This water tank of a battery floor scrubber holds at least 50 L and is also the machine's frame; positions are in mm back from the front (x), right of the centre line (y) and up from the floor (z). Two batteries, 305 × 342 × 225 together and 530 N, stand in it about x 660, a brush motor 140 across rises into it to z 406 about x 370, and M8 threads take the axle brackets (x 625/675/725, y ±196, z 226), brush lift (x 606/674, y ±113, z 262), skirt (x 300/520, y ±196, z 226), pedal latch (x 865, y −46, z 304/400) and console plates (y ±140; x 962/1005, z 785; x 1097, z 680). M6 threads take the second tank's hinge (x 530/660/790, y 254, z 550), its stay strap (x 865, y −5, z 500) and the bumpers under it (x 450/800, y −215, z 572), the contactor plate (x 466, y ±92, z 465) and the hose holder (x 1077/1108, y 160, z 842/835). At the front corners, rollers 76 across turn about x 123, y ±200, and their screws reach up to z 256. A second tank, hinged on the right at z 574, rests on top with up to 600 N of water in it, detergent is always present, and 2,000 are needed a year.

The part is a closed hollow body with deep recesses, wanted 2,000 times a year. That suits rotational moulding in polyethylene. Detergent doesn't dissolve it but can crack it under steady load, as at the threads here, so the powder must be a grade made to resist stress cracking. The wall is 6 mm throughout.

The battery bay is 316 × 356 at its floor, which leaves 5.5 mm at each end of the pair and 7 at each side. It widens upward by 1.5° so that the mould's core draws. The motor well runs right through the tank and widens downward for the same reason.

At the rear a tunnel 280 wide leaves room for the lift and the latch. The tank carries on as two towers beside it, whose inner faces at y ±140 take the console plates. These faces are parallel, with no draft over a depth of up to 285 mm, and polyethylene shrinks by some 3%, so it would grip a solid core between the towers. Draft would set the console plates askew, so the faces stay parallel and the mould has a core in three pieces, which also forms the tunnel's run under the tank, where the sides are parallel too. Its tapered middle draws out to the rear first; the side pieces then move inward, off the walls, and follow. That makes the mould dearer and each cycle longer, and the core's seams must keep clear of the threads in the tunnel. Water fills the towers too, and their feet reach down to z 104, so the outlet can sit low, at z 145.

Every bracket's thread is a blind insert, spin-welded into a drilled hole, because a plain screw through the wall would leak. Rims and recess edges are well rounded, which helps the powder to cover them evenly.

CAD program (build123d, mm):

```python
"""Solution tank."""

import math
from collections import Counter, defaultdict
from functools import cache
from build123d import *

INSERTS = {8: (14, 20, 24), 6: (12, 16, 20)}
PROUD = 1  # their flanges
UP = (0, 0, 1)
DOWN = (0, 0, -1)
AFT = (1, 0, 0)
LEFT = (0, -1, 0)
RIGHT = (0, 1, 0)
SIDES = (-1, 1)
AXLE_X, WHEEL_R = 720, 101.5
WALL, SEAM, BASE, LEDGE, TOWER, SIDE, FLANK, STEP = 6, 4, 226, 572, 852, 254, 224, 26
TOWER_CROWN, TOWER_END = (1030, TOWER), (1134, 830)
RIM, LIP, EASE = 12, 10.5, 4  # radii of the outer edges, of the recesses' rims, and of the roofs of the notches over the rollers
BODY = [  # angle, top radius, crown, top half width, corner, shoulder radius, its inner and outer half width, arch radius
    (185, 585, 18, 222, 36, 515, 225, 227, 465), (175, 612, 18, 226, 36, 545, 227, 229, 450), (165, 644, 18, 231, 36, 582, 232, 234, 422), (155, 684, 16, 232, 33, 620, 234, 238, 400),
    (145, 722, 13, 218, 28, 640, 228, 244, 386), (135, 756, 10, 198, 23, 641, 219, 251, 379), (125, 782, 8, 183, 20, 634, 213, SIDE, 380),
    (115, 798, 7, 177, 20, 630, 211, SIDE, 385), (105, 809, 6, 176, 20, 632, 212, SIDE, 392), (95, 821, 6, 176, 20, 640, 213, SIDE, 401),
    (85, 833, 6, 176, 20, 657, 212, SIDE, 414), (75, 844, 6, 176, 20, 684, 207, SIDE, 435), (65, 856, 6, 176, 20, 713, 202, SIDE, 463),
    (55, 890, 6, 174, 20, 744, 199, SIDE, 497), *[(angle, 925, 6, 174, 20, 775, 198, SIDE, 535) for angle in range(45, -26, -10)]]
LOWER = [(0, BASE), (762, BASE, 50), (912, 98, 14), (969, 174, 300), (1036, 311, 900), (1086, 478, 400), (1106, 569, 30), (1124, 595, 30), (1150, 700, 60),
         (*TOWER_END, 14), (*TOWER_CROWN, 200), (912, TOWER, 14), (905, LEDGE, 10), (283, LEDGE, 26), (240, 790), (0, 790)]
DRAFT = 1.5  # of the deep recesses, which are sized at their narrow ends
BAY, WELL = (502, 818, -178, 178, 300, 600), (303, 462, -165, 165, 100, 600)  # for batteries and brush motor
VAULT, PASSAGE, HOSE_WAY = (175, 380, -128, 128, 100, 540), (410, 600, -115, 115, 530, 700), (760, 1000, 25, 112, 440, 700)  # under the nose, for the leads, for the drain hose
TUNNEL_Z, RECESS_X, RECESS_Y, SILL = 262, 865, 140, 545
NOSE, NOSE_R = (698, 300), 606  # the floor of the tongue-shaped recess
FILL_ANGLE = 142.5
FILL_D = 76
SCREEN_SCREWS = 52
PLUG_AT = (1108, -222, 713.4, (2, -3, 6))
DRAIN_AT = (856, 69, LEDGE + SEAM)
STAY_Y = -5
HINGE_X = 660
HINGE_PITCH = 130
HINGE_ROW = 24
TANK_ROLLER = (123, 200, BASE - PROUD)
SKIRT_BOLTS = [(300, 196), (520, 196)]
ARM_AT = (640, 170)
LATCH_BOLTS = (304, 400)
MOUNT_BOLTS = (68, 226)  # beside the tunnel's walls, which carry the head
AXLE_BOLTS = [(625, 196), (675, 196), (725, 196)]
LEVER_AT = (1097, 680)
LOCK_BOLTS = [(962, 785), (1005, 785)]
HOLDER_Y = 160
HOLDER_BOLTS = (-58, -26)


def polar(centre, radius, angle):
    return centre[0] + radius * math.cos(math.radians(angle)), centre[1] + radius * math.sin(math.radians(angle))


def at(x, y, z, way=UP):
    """A place whose z axis points that way."""
    return Plane((x, y, z), z_dir=way).location


def xz(point, y=0):
    return Pos(point[0], y, point[1])


def both(half):
    return [*half, *[(x, -y, *r) for x, y, *r in half[::-1]]]


def outline(points, grow=0, smooth=False):
    """A face through corners (x, y) or (x, y, radius), grown all round. Smooth corners are cubics, which loft better than arcs."""
    spots = [Vector(p[:2]) for p in points]
    hand = math.copysign(1, sum(a.cross(b).Z for a, b in zip(spots, spots[1:] + spots[:1])))
    corners = []
    for before, p, after, given in zip(spots[-1:] + spots, spots, spots[1:] + spots[:1], points):
        u, v = (p - before).normalized(), (after - p).normalized()
        half = math.atan2(u.cross(v).Z, u.dot(v)) * hand / 2
        p += (u + v).normalized().cross(Vector(0, 0, hand)) * (grow / math.cos(half))
        cut = max(given[2] + math.copysign(1, half) * grow, 0) * math.tan(abs(half)) if given[2:] else 0
        a, b, pull = p - u * cut, p + v * cut, cut * 2 / 3 * (1 - math.tan(half / 2) ** 2)
        corners.append((a, b, [] if not cut else [Edge.make_bezier(a, a + u * pull, b - v * pull, b) if smooth else Edge.make_tangent_arc(a, u, b)]))
    edges = [e for (_, last, _), (a, _, round_) in zip(corners[-1:] + corners, corners) for e in [Edge.make_line(last, a), *round_]]
    return Face(Wire(edges))


def across(points, half=400, grow=0):
    """An outline in x and z, drawn across the machine."""
    return Solid.extrude(Plane.XZ.offset(-half - grow) * outline(points, grow), (0, -2 * (half + grow), 0))


def upright(points, z0, z1, grow=0):
    return Solid.extrude(Pos(0, 0, z0 - grow) * outline(points, grow), (0, 0, z1 - z0 + 2 * grow))


def pocket(box, radius, grow, draft=0):
    """A box with round edges. It widens upward by the draft, or downward if that is negative."""
    x0, x1, y0, y1, z0, z1 = box
    low, high = [max(s * (z1 - z0) * math.tan(math.radians(draft)), 0) for s in SIDES]
    ends = Solid.extrude(Plane.YZ.offset(-100) * outline([(y0 - low, z0), (y1 + low, z0), (y1 + high, z1), (y0 - high, z1)], grow), (1500, 0, 0))
    block = (across([(x0 - low, z0), (x1 + low, z0), (x1 + high, z1), (x0 - high, z1)], grow=grow) & ends).solid()
    return block.fillet(radius + grow, block.edges())


def drum(centre, radius):
    return Solid.make_cylinder(radius, 800, Plane((centre[0], -400, centre[1]), DOWN, RIGHT))


def rod(d, z0, z1, place=Location()):
    return place * Solid.make_cylinder(d / 2, z1 - z0, Plane.XY.offset(z0))


def rim(faces):
    """The edges round a set of faces."""
    return [edge for edge, n in Counter(e for f in faces for e in f.edges()).items() if n == 1]


def sharp(shape, where=lambda x, y, z: True):
    """The edges at which two faces meet at an angle."""
    normals = defaultdict(list)
    for face in shape.faces():
        for edge in face.edges():
            normals[edge].append(face.normal_at(edge @ 0.5))
    return [edge for edge, (a, *b) in normals.items() if b and a.dot(b[0]) < 0.98 and where(*edge.center())]


def drilled(holes):
    return [rod(d, -depth, 2, place) for place, d, depth in holes]


def inserted(places, sizes):
    return [(place, sizes[0], WALL + 3) for place in places]


FILL = xz(polar(NOSE, NOSE_R, FILL_ANGLE)) * Rot(0, 90 - FILL_ANGLE, 0)
HINGE_Z = LEDGE + SEAM / 2
LINE_Z = 145
OUTLET_X = 900
SIGHT = [(906, 135), (1040, 645)]
SLOPE = math.degrees(math.atan2(TOWER_CROWN[1] - TOWER_END[1], TOWER_END[0] - TOWER_CROWN[0]))
HOLDER = xz(TOWER_END, HOLDER_Y) * Pos(0, 0, PROUD / math.cos(math.radians(SLOPE)))
BOARD = Pos(WELL[1], 0, WELL[5]) * Rot(0, -90 - DRAFT, 0) * Pos(-135, 0, PROUD)
skirt_bolts = [at(x, s * y, BASE, DOWN) for x, y in SKIRT_BOLTS for s in SIDES]
axle_bolts = [at(x, s * y, BASE, DOWN) for s in SIDES for x, y in AXLE_BOLTS]
pivot_bolts = [at(ARM_AT[0] + a * MOUNT_BOLTS[0] / 2, s * MOUNT_BOLTS[1] / 2, TUNNEL_Z, DOWN) for a in SIDES for s in SIDES]
latch_bolts = [at(RECESS_X, -46, z, AFT) for z in LATCH_BOLTS]
lock_bolts = [at(x, s * RECESS_Y, z, (0, -s, 0)) for s in SIDES for x, z in [*LOCK_BOLTS, LEVER_AT]]
board_bolts = [BOARD * Pos(0, s * 92, -PROUD) for s in SIDES]
holder_bolts = [HOLDER * Rot(0, SLOPE, 0) * Pos(x, 0, -PROUD) for x in HOLDER_BOLTS]
hinge_bolts = [[at(HINGE_X + k * HINGE_PITCH, SIDE, HINGE_Z + s * HINGE_ROW, RIGHT) for k in (-1, 0, 1)] for s in SIDES]
stay_bolts = [at(RECESS_X, STAY_Y, 500, AFT), at(DRAIN_AT[0], STAY_Y, DRAIN_AT[2], DOWN)]
bumpers = [at(x, -215, LEDGE) for x in (450, 800)]
sight_barbs = [at(x, -RECESS_Y, z, RIGHT) for x, z in SIGHT]
screen_screws = [FILL * Pos(0, s * SCREEN_SCREWS, 0) for s in SIDES]
SOLUTION_HOLES = [*inserted(skirt_bolts + axle_bolts + pivot_bolts + latch_bolts + lock_bolts, INSERTS[8]), *inserted(board_bolts + hinge_bolts[0] + stay_bolts[:1] + bumpers + holder_bolts, INSERTS[6]),
                  (FILL, FILL_D, 9), (at(*PLUG_AT), 25, 9), *[(place, 2.7, 9) for place in screen_screws], *[(place, 14, 9) for place in [*sight_barbs, at(OUTLET_X, RECESS_Y, LINE_Z, LEFT)]]]


@cache
def body(w):
    sections = []
    for angle, top, crown, half, corner, shoulder, root, side, arch in BODY:
        a, b = [max(1, STEP / rise) for rise in (side - root, side - FLANK)]  # the steps soften as they fade toward the nose
        flank = [(top, half, corner), (shoulder, root, 8 * a), (shoulder - STEP, side, 22 * a), (arch, side, 22 * b), (arch - STEP, FLANK, 8 * b), (60, FLANK)]
        ridge = (top + 1.6 * crown, 0, 0.47 * half ** 2 / crown)
        sections.append(Pos(AXLE_X, 0, WHEEL_R) * Rot(0, -angle, 0) * outline([*both(flank), ridge], -w, smooth=True).outer_wire())
    return Solid.make_loft(sections)


def tongue(prism, w):
    """The recess down the nose, inside the prism."""
    with BuildPart() as p:
        add(prism)
        add(drum(NOSE, NOSE_R - w), mode=Mode.SUBTRACT)
        fillet(rim([max(p.faces().filter_by(GeomType.CYLINDER), key=lambda f: f.area)]), 5 + w)
    return p.part


def tank(profile, recesses, w):
    with BuildPart() as p:
        add(body(w))
        add(across(profile, grow=-w), mode=Mode.INTERSECT)
        fillet(rim(p.faces().filter_by(GeomType.BSPLINE)), RIM - w)
        add(recesses, mode=Mode.SUBTRACT)
        fillet(sharp(p.part), LIP - w)
    return p.part


def eased(recess, w, floor=0):
    """A recess rounded at its lowest face, or with floor -1 at its highest."""
    return recess.fillet(EASE + w, recess.faces().sort_by(Axis.Z)[floor].edges())


@cache
def solution_form(w):
    x, y, z = TANK_ROLLER
    tunnel = across([(420, 0), (1300, 0), (1300, 950), (820, 950), (820, SILL), (RECESS_X, SILL, 20), (RECESS_X, TUNNEL_Z, 25), (420, TUNNEL_Z)], RECESS_Y, w)  # parallel sides, moulded round a core in three pieces
    tunnel = tunnel.fillet(12 + w, [e for e in rim(tunnel.faces().filter_by(Axis.Y)) if 200 < e.center().Z < 600 and 600 < e.center().X < 1000])
    nose = tongue(Rot(0, -90, 0) * upright(both([(388, 36, 34), (630, 78, 2000), (770, 104)]), -330, -20, w), w)
    notches = [eased(upright([(0, s * 350), (0, s * (y - 44)), (x + 44, s * (y - 44), 44), (x + 44, s * 350)], 100, z + 36, w), w, -1) for s in SIDES]  # over the rollers
    return tank(LOWER, [pocket(BAY, 8, w, DRAFT), pocket(WELL, 20, w, -DRAFT), pocket(VAULT, 20, w, -DRAFT), *[pocket(box, 15, w, DRAFT) for box in (PASSAGE, HOSE_WAY)], tunnel, nose, *notches], w)


with BuildPart() as p:
    add(solution_form(0))
    add(solution_form(WALL), mode=Mode.SUBTRACT)
    add(drilled(SOLUTION_HOLES), mode=Mode.SUBTRACT)

result = p.part
```
